This is the rotor of a pump jet that drives an underwater vehicle. It should move 5.5 l/s of sea water at 4,200 rpm, for about 0.21 N m.

Requirements, with stations measured aft from the drive pin:
- It runs in a straight duct of 52 mm bore, free from −21 to +11 mm.
- At +11 mm a fixed hub of 20 mm diameter begins; the water should pass onto it smoothly.
- The shaft is 7.95 mm across, with a 3 mm cross pin, 20 mm long.
- Seen from ahead, looking aft, it turns clockwise and drives the water aft.
- The motor can give 0.5 N m at its peak. Thrust is 25 N.
- Sand and weed fragments get past the grille.
- 12 are needed a year.

Twisted blades in a dozen copies suit powder printing, which needs no mould. PA12 is tough and doesn't corrode.

The hub is 20 mm across, like the fixed hub behind it, and tapers to 12 mm in front. Between hub and duct the water passes 1,810 mm², so 5.5 l/s flows at 3.0 m/s. Four left-handed blades of 60 mm pitch would advance 0.060 × 70 = 4.2 m/s, which leaves 28% slip to make pressure.

The tips run 0.5 mm from the duct. The blades are about 2.5 mm thick there, with blunt 1.2 mm edges that print cleanly and survive sand.

The 8.15 mm bore slides on the shaft, and the pin fills a 3.1 mm hole right across the hub. At 0.5 N m it presses with 36 N a side, about 2 MPa on the nylon.

The part in build123d (millimetres):

```python
"""Impeller."""

import math
from collections import namedtuple
from functools import cache
from build123d import *

PUMP_BORE = 52
IMPELLER_X, IMPELLER_HUB, IMPELLER_PITCH, IMPELLER_BLADES, BLADE_ANGLE, BLADE_EDGE, TIP_GAP = (1076, 1094), 20, 60, 4, 16, 1.2, 0.5
PORT_THREAD = (11.11, 1.27)  # 7/16-20 UNF
PITCH = {2: 0.4, 3: 0.5, 4: 0.7, 5: 0.8, 6: 1, 8: 1.25, 10: 1.5, 12: 1.75, PORT_THREAD[0]: PORT_THREAD[1]}
X = Vector(1, 0, 0)
Z = Vector(0, 0, 1)
Bore = namedtuple("Bore", "at along d depth kind sink seat lead point", defaults=("drill", 0, None, 0, False))


def polar(radius, angle):
    return radius * math.cos(math.radians(angle)), radius * math.sin(math.radians(angle))


def tap_drill(hole):
    """Size and depth of the drill that goes before the tap."""
    return round((hole.d - PITCH[hole.d]) * 20) / 20, hole.depth + 1.6 * PITCH[hole.d]


def drill(holes):
    """Cuts the holes into the piece that is being built."""
    for hole in holes:
        r, mouth = hole.d / 2, max(hole.d, hole.sink, hole.seat[0] if hole.seat else 0) / 2
        side = [(mouth, -hole.lead)]
        if hole.seat:
            side += [(mouth, hole.seat[1]), (r, hole.seat[1])]
        elif hole.sink:
            side += [(mouth, 0)] * bool(hole.lead) + [(r, mouth - r)]
        side.append((r, hole.depth))
        if hole.kind == "tap":
            core, depth = tap_drill(hole)
            side += [(core / 2, hole.depth), (core / 2, depth)]
        elif hole.kind == "blind ream":
            side += [(r - 0.1, hole.depth), (r - 0.1, hole.depth + 0.8)]
        place = Plane(origin=Vector(hole.at), z_dir=Vector(hole.along))
        outline = Wire.make_polygon([place.from_local_coords((a, 0, b)) for a, b in [(0, -hole.lead), *side, (0, side[-1][1] + 0.6 * side[-1][0] * hole.point)]])
        revolve(Face(outline), Axis(place.origin, place.z_dir), mode=Mode.SUBTRACT)


Turned = namedtuple("Turned", "outer inner grooves", defaults=(None, ()))


def lathe_lines(turned):
    """The outer and the inner line of a turned piece as (radius, z), with their chamfers."""
    low, high = (0, turned.outer[0][1]), (0, turned.outer[-1][1])
    inner = [*[low] * (turned.inner[0][0] == 0), *turned.inner, *[high] * (turned.inner[-1][0] == 0)] if turned.inner else [low, high]
    ring = [(*p, 0)[:3] for p in [*turned.outer, *inner[::-1]]]
    lines = [], []
    for k, (d, z, edge) in enumerate(ring):
        along, across = edge if isinstance(edge, tuple) else (edge, edge)
        for other in (ring[k - 1], ring[(k + 1) % len(ring)]) if edge else (None,):
            dr, dz = ((other[0] - d) / 2, other[1] - z) if edge else (0, 0)
            share = along / abs(dz) if dz else across / abs(dr) if dr else 0
            lines[k >= len(turned.outer)].append((d / 2 + dr * share, z + dz * share))
    return lines[0], lines[1][::-1]


def turn(turned):
    """Revolves the profile about z, into the piece that is being built."""
    outer, inner = lathe_lines(turned)
    with BuildSketch(Plane.XZ) as profile:
        with BuildLine():
            Polyline(*outer, *inner[::-1], close=True)
        make_face()
        for d, start, end in turned.grooves:
            with Locations((d / 2, start)):
                Rectangle(10, end - start, align=Align.MIN, mode=Mode.SUBTRACT)
    revolve(profile.sketch, Axis.Z)


IMPELLER_PIN = 3
IMPELLER_MID = sum(IMPELLER_X) / 2


@cache
def make_impeller():
    """Left-handed blades: turning right-handed about the jet's way, they drive the water aft. z points aft, and the drive pin lies at z = 1085."""
    (start, end), root, tip = IMPELLER_X, IMPELLER_HUB / 2 - 1, PUMP_BORE / 2 - TIP_GAP
    wrap, half = 360 * (end - start - 2) / IMPELLER_PITCH, BLADE_ANGLE / 2
    with BuildSketch(Plane.XY.offset(start + 1)) as section:
        with BuildLine():
            ThreePointArc(polar(tip, -half), (tip, 0), polar(tip, half))
            Polyline(polar(tip, half), polar(root, 1.5 * half), polar(root, -1.5 * half), polar(tip, -half))
        make_face()
    vane = Solid.extrude_linear_with_rotation(section.sketch.face(), (0, 0, start + 1), Z * (end - start - 2), -wrap)
    spare = half - 360 * BLADE_EDGE / IMPELLER_PITCH
    vane &= Rot(0, 0, -wrap - spare) * Solid.make_cylinder(PUMP_BORE, end - start, Plane.XY.offset(start), wrap + 2 * spare)  # its edges are blunt
    with BuildPart() as impeller:
        turn(Turned([(12, start - 8), (IMPELLER_HUB, start), (IMPELLER_HUB, end)], [(8.15, start - 8, 0.4), (8.15, end, 0.4)]))
        with PolarLocations(0, IMPELLER_BLADES, 180 / IMPELLER_BLADES + wrap / 2):
            add(vane)
        drill([Bore((IMPELLER_HUB / 2, 0, IMPELLER_MID), -X, IMPELLER_PIN + 0.1, IMPELLER_HUB + 0.2, lead=0.2)])
    return impeller.part


result = make_impeller()
```
